Sheet bulkheads divide a vehicle's lockers, but they stop short of the roof because the frame's side rails are in the way. This piece shuts the gap, so that nobody can reach from one upper locker into the next, or into the tail.

- It hangs under a welded aluminium cross member 20 mm wide. That member's underside is the datum.
- The bulkhead lies flat against the front of the cross member's line. Its top edge is 20.5 mm below the datum, and it must overlap this piece enough for a bead of sealant.
- The locker's side linings stand 695 mm apart.
- The door opening begins 47.5 mm below the datum and must stay free.
- It bears no load but a hand pushing against it.
- Two a vehicle, so 200 a year.

The gap is 20.5 mm high, and sealant wants a lap of nearly 10 mm. A box tube 30 mm high gives 9.5 mm of lap and ends 17.5 mm above the door opening. At 20 mm wide it is flush with the cross member, so the bulkhead lies flat on its front face.

I considered a folded strip of sheet. It would be lighter, but it would need rivets along a welded tube and would flex when pushed. A tube of 6063 with 2 mm walls welds straight to the member above and stiffens it as well.

It is sawn square to 694 mm, which leaves 0.5 mm at each lining for the sealant. It has no holes, since the bulkhead is only lapped and sealed here.

CAD program (FreeCAD, mm):

```python
"""Header. Under the middle and the rear cross member: the bulkhead laps it, which shuts each upper locker.
The origin is the middle of the tube, so the datum, the cross member's underside, lies at z = 15."""

import FreeCAD as App
import Part
from FreeCAD import Vector

SIDE_X = 375
SKIN = 3
TAPE_T = 3
SHEET = 1.5                                     # aluminium sheet of lockers, doors and skirts
TUBE_WALL = 2
BAR = 20
BOW_H = 30
POST_X = SIDE_X - SKIN - TAPE_T - BAR / 2
LINING_X = POST_X - BAR / 2 - SHEET


def box_tube(width, height, start, end):
    outer = Part.makeBox(end - start, width, height, Vector(start, -width / 2, -height / 2))
    corners = [e for e in outer.Edges if abs(e.Length - (end - start)) < 1e-6]
    outer = outer.makeFillet(TUBE_WALL, corners)
    inner = Part.makeBox(end - start, width - 2 * TUBE_WALL, height - 2 * TUBE_WALL,
                         Vector(start, TUBE_WALL - width / 2, TUBE_WALL - height / 2))
    return outer.cut(inner)


tube = box_tube(BAR, BOW_H, 0.5 - LINING_X, LINING_X - 0.5)

result = tube
Part.show(result)
```
